We need the enclosure round the parking brake of a servo motor. It also joins the rear bearing's shield to the motor. Take its front face and the shaft axis as datum.

- Length between joint faces: 50 mm.
- Each end receives a spigot 121.96 mm across and 6 mm long, with an O-ring.
- Four M6 screws pass right through on a 136 mm circle, evenly spaced, the first at 31° above horizontal on the right as seen from the front, each pulling about 4 kN.
- Brake and leads fill 119 mm across and give off 20 W.
- A socket with an M12 x 1 thread, 5 mm long, and a 12 x 1 O-ring points up, 34 mm behind the datum.
- Stay within 130 mm square. M8 bolts with 13 mm heads slide past the corners, on a 145 mm circle at 45°.

The winding's housing in front is 102 mm long and needs the same corners, screws and bore, so tooling may serve both. Coolant splashes on it. Volume is 20,000 a year.

Nothing in the section has to change along the 50 mm, and the longer housing in front can share it. That points to an extruded 6063-T6 profile, anodised, then sawn and bored: one die for two pieces, and no draft.

The corners are cut back to a 129 mm circle. A bolt head's inner edge lies at 72.5 − 6.5 = 66 mm from the axis, so it passes with 1.5 mm to spare. Each side keeps one solid lobe for a screw hole of 6.6 mm, with 3.7 mm of metal left to the bore. Fins 1.5 mm thick at 4.8 mm pitch shed the coil's heat.

The raw bore of 120.5 mm clears the brake. Only the ends are bored to 122 mm, 7 mm deep, for the spigots. The roof has a flat between its fins, and its wall there is 4.75 mm. A recess 0.75 mm deep squeezes the socket's 1 mm O-ring by a quarter and leaves 4 mm of thread.

The part in CadQuery (millimetres):

```python
"""Brake housing.

The shaft's axis is z, the front face lies at z = 0 and looks toward +z, and +y is up.
The X_ stations count from the motor's mounting face, 123 mm ahead of the front face.
"""

import math
import cadquery as cq

FRAME = 130
FLANGE_T = 14
STATOR_HOUSING_L = 102
BAND_T = 7
BRAKE_HOUSING_L = 50
X_BAND = -FLANGE_T - STATOR_HOUSING_L
X_BRAKE_HOUSING = X_BAND - BAND_T
LEAD_IN = 0.5
ARM_W = 83
RECESS_D = 129
FIN_T, FIN_PITCH, FIRST_FIN, FINS = 1.5, 4.8, 5.6, 7
LAND_W, FIN_ROOT_D, FIN_R = 5.4, 128, 0.45
LOBE_GROOVES, LOBE_GROOVE_H, ROOF_GROOVES = 2, 2, 4
FLUTE_W, FLUTE_H, FLUTE_PITCH, FIRST_FLUTE, FLUTES = 2.4, 1, 4.3, 52.8, 3
TIE_PCD, TIE_ANGLE = 136, 31
BORE_D, EXTRUDED_BORE_D = 122, 120.5
SPIGOT_L = 6
CLEAR = {3: 3.4, 4: 4.5, 6: 6.6}
X_BRAKE_SOCKET = -157
BRAKE_SOCKET_THREAD = 12
SOCKET_GLAND_D = 14.5
SOCKET_GLAND_H = 0.75


def polar(radius, angle):
    return radius * math.cos(math.radians(angle)), radius * math.sin(math.radians(angle))


def circle_of(pcd, count, angle=0):
    return [polar(pcd / 2, angle + 360 * k / count) for k in range(count)]


TIES = circle_of(TIE_PCD, 4, TIE_ANGLE)


def inside(path):
    """What a bored contour takes out."""
    points = [*path, (0, path[-1][1]), (0, path[0][1])]
    return cq.Workplane("XZ").polyline(points).close().revolve(360, (0, 0, 0), (0, 1, 0))


def half_side(lobe, roof):
    """Corners of the outline from the middle of the +x side up to the recess."""
    half, wall = FRAME / 2, ARM_W / 2
    starts = [LAND_W / 2] + [FIRST_FIN + k * FIN_PITCH + FIN_T / 2 for k in range(FINS)]
    points = []
    for k, start in enumerate(starts):
        end, from_edge = FIRST_FIN + k * FIN_PITCH - FIN_T / 2, len(starts) - k
        if not roof or from_edge <= ROOF_GROOVES:
            floor = [half - LOBE_GROOVE_H if lobe and from_edge <= LOBE_GROOVES else math.sqrt(FIN_ROOT_D ** 2 / 4 - y * y) for y in (start, end)]
            points += [(half, start), (floor[0], start), (floor[1], end), (half, end)]
    points.append((half, wall))
    for k in reversed(range(FLUTES)):
        outer, inner = (FIRST_FLUTE + k * FLUTE_PITCH + way * FLUTE_W / 2 for way in (1, -1))
        points += [(outer, wall), (outer, wall - FLUTE_H), (inner, wall - FLUTE_H), (inner, wall)]
    return points + [(math.sqrt(RECESS_D ** 2 / 4 - wall ** 2), wall)]


def turned_by(points, angle):
    c, s = polar(1, angle)
    return [(x * c - y * s, x * s + y * c) for x, y in points]


def housing_profile():
    """The finned section. Each side has one solid lobe, for a tie screw; the roof has a flat."""
    angles = (0, 90, 180, 270)
    sides = [turned_by([(x, -y) for x, y in half_side(False, angle == 90)[::-1]] + half_side(True, angle == 90), angle) for angle in angles]
    outline = cq.Workplane("XY").moveTo(*sides[0][0])
    for angle, side, following in zip(angles, sides, sides[1:] + sides[:1]):
        for point in side[1:]:
            outline = outline.lineTo(*point)
        outline = outline.threePointArc(polar(RECESS_D / 2, angle + 45), following[0])
    # The ends of the recess arcs stay sharp
    return (
        cq.Sketch()
        .face(outline.close().val())
        .vertices()
        .filter(lambda v: abs(v.Center().Length - RECESS_D / 2) > 0.01)
        .fillet(FIN_R)
        .reset()
        .circle(EXTRUDED_BORE_D / 2, mode="s")
    )


def housing_bore(length, seat):
    """Bored contours: the front seat of that depth, and the rear spigot's seat behind a ramp."""
    r, raw, rear = BORE_D / 2, EXTRUDED_BORE_D / 2 - 0.3, SPIGOT_L + 1 - length
    return ([(r + LEAD_IN, 0), (r, -2 * LEAD_IN), (r, -seat), (raw, -seat)],
            [(raw, rear + 3), (r, rear), (r, 2 * LEAD_IN - length), (r + LEAD_IN, -length)])


BRAKE_BORES = housing_bore(BRAKE_HOUSING_L, SPIGOT_L + 1)
ROOF = cq.Plane(origin=(0, FRAME / 2, 0), xDir=(0, 0, 1), normal=(0, 1, 0))
ROOF_SOCKET_HOLE = (X_BRAKE_SOCKET - X_BRAKE_HOUSING, 0)

part = cq.Workplane("XY").placeSketch(housing_profile()).extrude(-BRAKE_HOUSING_L)
for path in BRAKE_BORES:
    part = part.cut(inside(path))

result = (
    part
    .copyWorkplane(cq.Workplane("XY"))
    .pushPoints(TIES)
    .hole(CLEAR[6])
    .copyWorkplane(cq.Workplane(ROOF))
    .pushPoints([ROOF_SOCKET_HOLE])
    .cboreHole(BRAKE_SOCKET_THREAD, SOCKET_GLAND_D, SOCKET_GLAND_H, 10)
)
```
